Most of a drive wheel's load enters this robot's frame through one connection between a lower tube and the rail above it. Design that connection.

Measure from the top of the lower tube, straight above the wheel axle.
- The lower tube is 25 mm steel, level, fore and aft.
- The rail is 32 mm steel, with its axis 20 mm inboard of the lower tube's. It stands 87 mm above the datum at 68 mm ahead of the axle, and falls straight to 74 mm at 12 mm ahead.
- An 8 mm control rod runs upright through the rail's axis, 34 mm ahead of the axle. It turns and must stay clear.
- Loads, where the tyre meets the ground, 240 mm below the datum and 50 mm outboard of it: 620 N vertical and 220 N fore and aft. A separate cross brace takes sideways moments.
- The frame is welded and painted, and works outdoors.
- Two a year, one per side.

The control rod rules out a plate on the rail's centre line. The rail's outer flank, however, lies almost above the lower tube's crown: 16 mm out from an axis that is 20 mm inboard. A flat plate can stand on the tube and lie against that flank, with 12 mm between it and the rod.

So this is a 4 mm S235 web, laser cut and welded, with straight edges and no saddle. It is 56 mm long, from 68 to 12 mm ahead of the axle. Its sloping top follows the rail and ends 3 mm above the rail's axis, just past the line of contact, where a weld can be laid. The two top corners are rounded to 3 mm.

The fore-and-aft 220 N acts at the ground, 320 mm below the rail's axis, and gives 70.4 N m. The vertical 620 N acts 40 mm behind the web's middle and gives 24.8 N m more. If the web takes all of this alone, it is 46 MPa in the web's plane. The vertical load adds 3 MPa of compression. The web also stands 18 mm off the rail's axis, so that load bends the 4 mm plate sideways with up to 11.2 N m, which is 75 MPa. Together that is about 124 MPa, against a yield of 235 MPa. The sideways moment from the tyre's 50 mm outboard goes into the cross brace.

The part in build123d (millimetres):

```python
"""Rear web, drawn lying flat. Origin on top of the lower tube, over the axle; x to the rear, y up, z across the robot.
The constants are in the robot's frame: y to the rear of the axle, z up from the ground."""

from build123d import *

SWIVEL_X = 258
SWIVEL_Y = -522
TUBE_D = 25
RAIL_X = 217
RAIL_PATH = [(SWIVEL_X, SWIVEL_Y, 256), (SWIVEL_X, -445, 284), (RAIL_X, -300, 305), (RAIL_X, -140, 344), (RAIL_X, -5, 312)]
PLATE_T, MOUNT_Z = 4, 211
LOWER_Z = MOUNT_Z + PLATE_T + TUBE_D / 2
WEB_Y = (-68, -12)


def rail_z(y):
    """Height of the rail's axis on its two rear straights."""
    a, b = RAIL_PATH[2:4] if y < RAIL_PATH[3][1] else RAIL_PATH[3:5]
    return a[2] + (b[2] - a[2]) * (y - a[1]) / (b[1] - a[1])


foot = LOWER_Z + TUBE_D / 2
with BuildPart() as web:
    with BuildSketch() as sketch:
        Polygon(*[(y, 0) for y in WEB_Y], *[(y, rail_z(y) + 3 - foot) for y in WEB_Y[::-1]], align=None)
        fillet(sketch.vertices().sort_by(Axis.Y)[2:], 3)
    extrude(amount=PLATE_T)

result = web.part
```
